This part is screwed to the side of a 1U rack unit and slides along a blade fixed to the rear post, so that the unit's rear is held at any rack depth.

The datum is the centre of the unit's hole square, on its side face. Four M5 holes form a 20 mm square; their screws have heads 9 mm across and 1 mm high. A case screw head, 7 mm across and 2 mm high, stands 50 mm behind the datum, up to 4 mm off centre. The unit ends up to 210 mm behind. There is 9 mm of room outward and 44.45 mm in height.

The post is 370 to 620 mm behind. The blade reaches 519 mm forward from it, passing over the screws in shallow racks. It is 39.4 mm high, with a 1.5 mm web and edges 3.8 mm deep at full depth from 9 to 477 mm; a 43 mm high heel fills the first 7.5 mm. An M5 clamp screw with 10 mm washers goes through its centre slot, head toward the unit and clear behind it.

The blade's edges press with up to 126 N. Keep 150 mm of them guided. Dry rooms, bare hands. We need 40,000 a year.

A C-section in 1.5 mm galvanised steel wraps the blade: 43 mm high, 7.5 mm deep, with 6 mm lips to keep the edges in. Inside it is 40 mm high, 0.3 mm more than the blade on each side. Galvanised coil through a progressive die gives a finished part with no plating, and sets the inside bends at 1.2 mm.

The blade passes over the mounting screws, so I press their seats 1.2 mm toward the unit. The 1 mm heads sink 0.2 mm below the sliding face, and the part takes 8.7 mm of the 9 mm. An upright oval, 10.5 x 17.5 mm, clears the case screw.

The length is 356 mm, of which 328 mm lies behind the datum. That leaves 185 mm of guide at the deepest rack and still clears the heel at the shallowest. Of four 6.6 mm clamp holes on the centre line, the two rearmost stand clear of the longest unit.

The part in CadQuery (millimetres):

```python
"""Rail channel.

x runs forward from its rear end, y from the web's back away from the unit, z up from the centre line.
The datum, on the unit's side face, is at (328, -1.2, 0).
"""

import cadquery as cq

T = 1.5  # sheet
BEND_R = 1.2  # inside; the least that the galvanised strip bears, bent across its grain
RAIL_H = 43
CHANNEL_L, CHANNEL_D = 356, 7.5  # with its dimples, it passes the 450 opening between the posts
LIP_H, LIP_R = 6, 1.5
CLAMP_HOLE_D, CLAMP_FIRST, CLAMP_PITCH, CLAMP_COUNT = 6.6, 14.5, 63.5, 4
OVAL_X, OVAL_W, OVAL_H = 278.5, 10.5, 17.5
CHASSIS_X, CHASSIS_PITCH, CHASSIS_HOLE_D = 328, 20, 5.8  # ISO 273 coarse clearance for M5
DIMPLE_D, DIMPLE_H = 9.8, 1.2
CLAMP_HOLES = [(CLAMP_FIRST + i * CLAMP_PITCH, 0) for i in range(CLAMP_COUNT)]
CHASSIS_HOLES = [(CHASSIS_X + i * CHASSIS_PITCH / 2, j * CHASSIS_PITCH / 2) for i in (-1, 1) for j in (-1, 1)]

inside = (
    cq.Workplane("YZ")
    .center(CHANNEL_D / 2, 0)
    .rect(CHANNEL_D - 2 * T, RAIL_H - 2 * T)
    .extrude(CHANNEL_L)
    .edges("|X")
    .fillet(BEND_R)
)
opening = (
    cq.Workplane("YZ")
    .center(T + CHANNEL_D / 2, 0)
    .rect(CHANNEL_D, RAIL_H - 2 * LIP_H)
    .extrude(CHANNEL_L)
)
channel = (
    cq.Workplane("YZ")
    .center(CHANNEL_D / 2, 0)
    .rect(CHANNEL_D, RAIL_H)
    .extrude(CHANNEL_L)
    .edges("|X")
    .fillet(BEND_R + T)
    .cut(inside)
    .cut(opening)
)
channel = (
    channel.edges("|Y")
    .filter(lambda e: abs(e.Center().z) < RAIL_H / 2 - LIP_H / 2)
    .fillet(LIP_R)
)

holes = (
    cq.Workplane("XZ")
    .pushPoints(CLAMP_HOLES)
    .circle(CLAMP_HOLE_D / 2)
    .pushPoints([(OVAL_X, 0)])
    .slot2D(OVAL_H, OVAL_W, 90)
    .extrude(-T)
)
channel = channel.cut(holes)

# Dimples, pressed out toward the unit
dimples = (
    cq.Workplane("XZ")
    .pushPoints(CHASSIS_HOLES)
    .eachpoint(
        cq.Solid.makeCone(DIMPLE_D / 2 + DIMPLE_H, DIMPLE_D / 2, DIMPLE_H),
        useLocalCoordinates=True,
    )
)
chassis_holes = (
    cq.Workplane("XZ")
    .pushPoints(CHASSIS_HOLES)
    .circle(CHASSIS_HOLE_D / 2)
    .extrude(CHANNEL_D, both=True)
)
channel = channel.union(dimples).cut(dimples.translate((0, T, 0))).cut(chassis_holes)

result = channel
```
